- Cools a braking resistor in a sealed robot, from outside, through the 2 mm steel floor.
- Datum: the part's middle on the floor's underside, 150 mm above the ground; y is the direction of travel.
- The resistor, 98 mm across and 27 mm along y, lies on the floor above, its middle 20 mm behind the datum.
- M5 studs point down 14 mm at (±26.25, ±50), with lock nuts 8 mm across flats that a socket must reach.
- The floor's edge is 57 mm to the outer side.
- Ground clearance must stay above 110 mm.
- Heat: about 105 W on a slow descent, at up to 110 °C in air of 35 °C.
- Stones, grass and mud pass underneath.
- 200 a year.

Air under the robot moves mostly along the direction of travel, so straight fins along y suit it, and a 6063 profile provides them without machining. At 200 a year it is sawn to length, drilled and anodised black.

The base is 99.5 mm wide, to match the resistor, and 3 mm thick. Twelve fins, 2 mm thick and 15 mm high, give about 0.046 m² of side area. The part is 18 mm deep in all, which leaves 132 mm above the ground.

On each side one fin is left out over the studs. That opens a lane of 13 mm, wide enough for a socket on the nuts. The 6.6 mm holes allow for the studs' positions, but they are too wide for the nuts alone: a nut's face may be only 6.9 mm across, and would sink into the aluminium. So an M5 washer, 10 mm across and 1 mm thick, goes under each nut; lane and studs have room for it.

The saw blade is tilted to 45 degrees. The 150 mm base therefore narrows to 114 mm at the fin tips, and obstacles slide under the ramps instead of catching. The heat that it sheds at a crawl still has to be tested.

At 110 °C the fins burn a hand at a touch, and they begin 7 mm from the floor's side edge and 40 mm behind its front edge, where someone may lift the robot. A sign on the heat sink itself would be out of sight under the floor, so the tub's designer is asked for hot-surface signs, 50 mm high: one on the robot's front wall above each heat sink, and one on each side wall between the wheels. On the side right above a heat sink, the front wheel would hide it.

The part in FreeCAD (millimetres):

```python
"""Heat sink. Here y points down from the floor, and z is the direction of travel, the brief's y."""

import math

import FreeCAD as App
import Part
from FreeCAD import Vector

CORNERS = {"front left": (1, -1), "rear left": (1, 1), "rear right": (-1, 1), "front right": (-1, -1)}
CLEAR = {3: 3.4, 4: 4.5, 5: 5.5, 6: 6.6, 8: 9, 10: 10.5}  # clearance holes
SINK_L = 150
SINK_BASE = 3
SINK_BEVEL = 45
FINS, FIN_T, FIN_H, FIN_PITCH, FIN_R = 14, 2, 15, 7.5, 0.5
SINK_W = (FINS - 1) * FIN_PITCH + FIN_T
SINK_LANE, SINK_STUD_PITCH = 3.5 * FIN_PITCH, 100  # a fin is left out to each side, for the nuts and their 10 mm washers
SINK_HOLES = [(a * SINK_LANE, b * SINK_STUD_PITCH / 2) for a, b in CORNERS.values()]
FIN_XS = [x for k in range(FINS) if abs(x := (k - (FINS - 1) / 2) * FIN_PITCH) != SINK_LANE]


def sink_section():
    """The heat sink's extruded profile; y = 0 lies against the floor."""
    base = Part.makeBox(SINK_W, SINK_BASE, SINK_L, Vector(-SINK_W / 2, 0, -SINK_L / 2))
    fins = [Part.makeBox(FIN_T, FIN_H, SINK_L, Vector(x - FIN_T / 2, SINK_BASE, -SINK_L / 2)) for x in FIN_XS]
    section = base.multiFuse(fins).removeSplitter()
    lengthwise = [e for e in section.Edges if abs(e.Length - SINK_L) < 1e-6]
    edges = [
        e
        for e in lengthwise
        if e.CenterOfMass.y > SINK_BASE + FIN_R or abs(e.CenterOfMass.x) < SINK_W / 2 - FIN_R
    ]
    return section.makeFillet(FIN_R, edges)


def make_heat_sink():
    """Gives a braking resistor's heat to the air under the floor."""
    high = SINK_BASE + FIN_H
    low_z = SINK_L / 2
    high_z = low_z - high * math.tan(math.radians(SINK_BEVEL))
    outline = Part.makePolygon([
        Vector(-SINK_W, 0, -low_z),
        Vector(-SINK_W, 0, low_z),
        Vector(-SINK_W, high, high_z),
        Vector(-SINK_W, high, -high_z),
        Vector(-SINK_W, 0, -low_z),
    ])
    bevelled = Part.Face(outline).extrude(Vector(2 * SINK_W, 0, 0))
    sink = sink_section().common(bevelled)
    holes = [
        Part.makeCylinder(CLEAR[6] / 2, SINK_BASE, Vector(x, 0, z), Vector(0, 1, 0))
        for x, z in SINK_HOLES
    ]
    return sink.cut(holes).removeSplitter()


result = make_heat_sink()
Part.show(result)
```
